- Carries a front wheel and brake disc on a fixed axle; 200 a year.
- Datum: the inner face of the inner bearing, outward positive.
- Two 6205 bearings (25 x 52 x 15 mm) sit at 0 to 15 and 48 to 63 mm. A spacer of 32 mm diameter separates their inner rings.
- The brake disc seats at +65. It has a 60 mm bore, and its hollow leaves 124 mm diameter behind the seat.
- The wheel seats on the disc at +70 and centres on the same diameter.
- Four M12 press-in studs on a 100 mm circle have a 13 mm knurl and an 18 mm head.
- Load: 2.2 kN at +45, turning relative to the hub.
- Wet, salted roads.

The load at +45 falls between the bearings, so on a straight road neither is levered: the outer one takes about 1.7 kN and the inner 0.5. Because the hub turns under a fixed load, a loose outer ring would creep in its seat. Both seats are bored 0.02 mm under the bearings' 52 mm for a press fit.

Between them the bore narrows to 44 mm over 33 mm of length. That forms a shoulder for each outer ring and clears the spacer.

The barrel is 66 mm across, 7 mm thick over the inner bearing. The flange is 122 mm wide, 1 mm inside the disc's hollow all round, and 12 mm thick so that the studs' knurls are held over their length. Beyond it a 59.9 mm spigot centres disc and wheel.

The shape is round throughout, so it is turned from C45 in two settings, then drilled and reamed for the studs. The stud holes are 12.8 mm, which gives the 13 mm knurls 0.2 mm of grip. In 13 mm holes nothing would grip the studs, and they could spin under the wheel nuts. Zinc plating covers all but the fits.

CAD program (CadQuery, mm):

```python
"""Front hub. Z runs outward; the brief's datum, the inner bearing's inner face, lies at z = 40."""

import cadquery as cq

BEARINGS = {6205: (25, 52, 15)}
SPIGOT_D = 60
HUB_FLANGE = (93, 105)

FRONT_BEARING_Z = (40, 88)
HUB_GRIP = 0.02  # interference on the outer rings, which turn under the load

a, b = FRONT_BEARING_Z
z0, z1 = HUB_FLANGE
r = (BEARINGS[6205][1] - HUB_GRIP) / 2
spigot_r = SPIGOT_D / 2 - 0.05

hub = (
    cq.Workplane("XZ")
    .moveTo(r, a + 0.5)
    .lineTo(26.5, a)
    .lineTo(32, a)
    .lineTo(33, a + 1)
    # the barrel runs into the flange with a 2 mm fillet
    .lineTo(33, z0 - 2)
    .tangentArcPoint((35, z0), relative=False)
    .lineTo(60, z0)
    .lineTo(61, z0 + 1)
    .lineTo(61, z1 - 1)
    .lineTo(60, z1)
    # spigot
    .lineTo(spigot_r, z1)
    .lineTo(spigot_r, 119)
    .lineTo(spigot_r - 1, 120)
    .lineTo(26.5, 120)
    # bearing seats and the shoulder between them
    .lineTo(r, 119.5)
    .lineTo(r, b)
    .lineTo(22, b)
    .lineTo(22, a + 15)
    .lineTo(r, a + 15)
    .close()
    .revolve(360, (0, 0), (0, 1))
)

# PCD 4 x 100, M12
studs = (
    cq.Workplane("XY")
    .polarArray(50, 45, 360, 4)
    .circle(12.8 / 2)  # grips the studs' 13 mm knurls
    .extrude(120)
)

result = hub.cut(studs)
```
